This spool winds one cord of a body-worn winch: 3 mm braid, 400 mm of travel, with at least two turns left on when it is all out. The winding diameter is 40 mm. Pull reaches 525 N, so torque reaches 10.5 N m.

Distances run outward from the shaft bearing's outer face.

- Shaft: 12 mm, ending at 22.3 with an M5 thread for a screw and a 15 mm washer. A 4 x 4 x 18 key lies from 1.5 to 19.5 and stands 1.5 mm proud.
- A 1 mm spacer lies against the bearing.
- A guard surrounds the spool: 44 mm bore up to 39, its screw heads reaching 4.7.
- A guide roller takes the cord between 17 and 35.

Seen from the outer end, the spool turns anticlockwise to wind in, and the cord starts at the bearing side. The screw's preload must not reach the bearing. It has to be light. 200 a year.

Travel of 400 mm is 3.2 turns on 40 mm. With the reserve and the anchor, the core is 26 mm long between 2 mm flanges.

The cord lies in a left-hand groove of 3.8 mm pitch, 1.7 mm deep, so the turns never pile up and the winding diameter stays constant. The flanges are 43 mm across, flush with the wound cord, and leave 0.5 mm to the guard.

6061-T6 is light and strong enough: the key presses its slot with 1,750 N on 14 x 1.5 mm, or 83 MPa. The spool is turned, and its keyway broached.

The hub ends at 22.0, 0.3 mm short of the shaft's end. The washer therefore seats on the shaft, and the spool floats free of the screw's preload. Outside the hub, a 31 mm hollow gives access to the screw and saves mass. The cord enters through a 3.3 mm hole and is knotted in a 7.5 mm pocket drilled from that hollow.

The model, in FreeCAD:

```python
"""Left spool. z runs outward along the shaft, and the bearing's outer face is at z = 106."""

import FreeCAD as App
import Part
from FreeCAD import Vector
from math import ceil, hypot, radians, tan

CORD_D = 3
SHAFT_D = 12
SHAFT_END = 128.3
KEY = 4
KEYWAY_TO = 7.8
WEB_Z = 106
WINDING_D, CREST_D, PITCH, GROOVE_WIDE = 40, 40.4, 3.8, 3.15
FLANGE_D = WINDING_D + CORD_D  # flush with the cord, so that the guard stands 0.5 over the turns and keeps them in their groove when slack
ROOT_D = WINDING_D - CORD_D
RELIEF_D = ROOT_D - 0.4
SPOOL_FROM, SPOOL_END, SPOOL_FLANGE, SPOOL_HOLLOW, HUB_END, SPACER_T = 113, 143, 2, 31, SHAFT_END - 0.3, 1  # the washer seats on the shaft's end, so its screw puts no load on spool or bearing
ANCHOR_ANGLE = 118
ANCHOR_Z = SPOOL_FROM + SPOOL_FLANGE + PITCH / 2
ANCHOR_R = 11.5
CORD_HOLE = 3.3
POCKET_D = 7.5
POCKET_DEEP = 12
ANCHOR_DEEP = ROOT_D / 2 - ANCHOR_R
DRILL_POINT = tan(radians(31)) / 2
CORE = (SPOOL_FROM + SPOOL_FLANGE, SPOOL_END - SPOOL_FLANGE)
SPOOL_OUTSIDE = ((21, WEB_Z + SPACER_T, 0.4), (21, SPOOL_FROM), (FLANGE_D, SPOOL_FROM, 0.3), (FLANGE_D, CORE[0]), (RELIEF_D, CORE[0]), (RELIEF_D, CORE[0] + PITCH), (CREST_D, CORE[0] + PITCH), (CREST_D, CORE[1] - PITCH), (RELIEF_D, CORE[1] - PITCH), (RELIEF_D, CORE[1]), (FLANGE_D, CORE[1]), (FLANGE_D, SPOOL_END, 0.3))
SPOOL_INSIDE = ((SHAFT_D, WEB_Z + SPACER_T), (SHAFT_D, HUB_END), (SPOOL_HOLLOW, HUB_END), (SPOOL_HOLLOW, SPOOL_END, 0.4))


def chamfered(contour):
    """A contour's points, with its chamfers; the first and the last corner meet the end faces."""
    points = []
    for k, (d, z, *size) in enumerate(contour):
        if not size:
            points.append((d, z))
            continue
        for other in (contour[k - 1], contour[(k + 1) % len(contour)]):
            span = hypot((other[0] - d) / 2, other[1] - z)
            points.append((d + (other[0] - d) * size[0] / span, z + (other[1] - z) * size[0] / span))
    return points


def half_section(outside, inside):
    """The face that a turned piece is revolved from."""
    points = [Vector(d / 2, 0, z) for d, z in chamfered((*outside, *inside[::-1]))]
    return Part.Face(Part.makePolygon(points + points[:1]))


def at_anchor(shape):
    """A shape drawn toward +x, turned to the cord's anchor."""
    return shape.rotated(Vector(0, 0, 0), Vector(0, 0, 1), ANCHOR_ANGLE)


def keyway():
    """Through a hub, toward +x."""
    return Part.makeBox(KEYWAY_TO, KEY, HUB_END - WEB_Z, Vector(0, -KEY / 2, WEB_Z))


def cord_helix(turns):
    return Part.makeHelix(PITCH, PITCH * turns, WINDING_D / 2).translated(Vector(0, 0, ANCHOR_Z))


def make_right_spool():
    r, low, high = WINDING_D / 2, ANCHOR_Z - GROOVE_WIDE / 2, ANCHOR_Z + GROOVE_WIDE / 2
    groove = Part.makePolygon([
        Vector(r - CORD_D / 2, 0, low),
        Vector(r + CORD_D / 2, 0, low),
        Vector(r + CORD_D / 2, 0, high),
        Vector(r - CORD_D / 2, 0, high),
        Vector(r - CORD_D / 2, 0, low),
    ])
    turns = (CORE[1] - CORE[0]) / PITCH - 1
    spool = half_section(SPOOL_OUTSIDE, SPOOL_INSIDE).revolve(Vector(0, 0, 0), Vector(0, 0, 1), 360)
    for k in range(ceil(turns)):
        path = Part.Wire(cord_helix(min(1, turns - k)).Edges)
        turn = path.makePipeShell([groove], True, True)
        spool = spool.cut(at_anchor(turn).translated(Vector(0, 0, k * PITCH)))
    spool = spool.cut(keyway())

    cord_hole = Part.makeCylinder(CORD_HOLE / 2, ANCHOR_DEEP, Vector(ANCHOR_R, 0, ANCHOR_Z), Vector(1, 0, 0))
    spool = spool.cut(at_anchor(cord_hole))

    pocket_floor = HUB_END - POCKET_DEEP
    pocket = Part.makeCylinder(POCKET_D / 2, POCKET_DEEP, Vector(ANCHOR_R, 0, pocket_floor))
    spool = spool.cut(at_anchor(pocket))
    point_deep = POCKET_D * DRILL_POINT
    point = Part.makeCone(0, POCKET_D / 2, point_deep, Vector(ANCHOR_R, 0, pocket_floor - point_deep))
    return spool.cut(at_anchor(point))


result = make_right_spool().mirror(Vector(0, 0, 0), Vector(0, 1, 0))
Part.show(result)
```
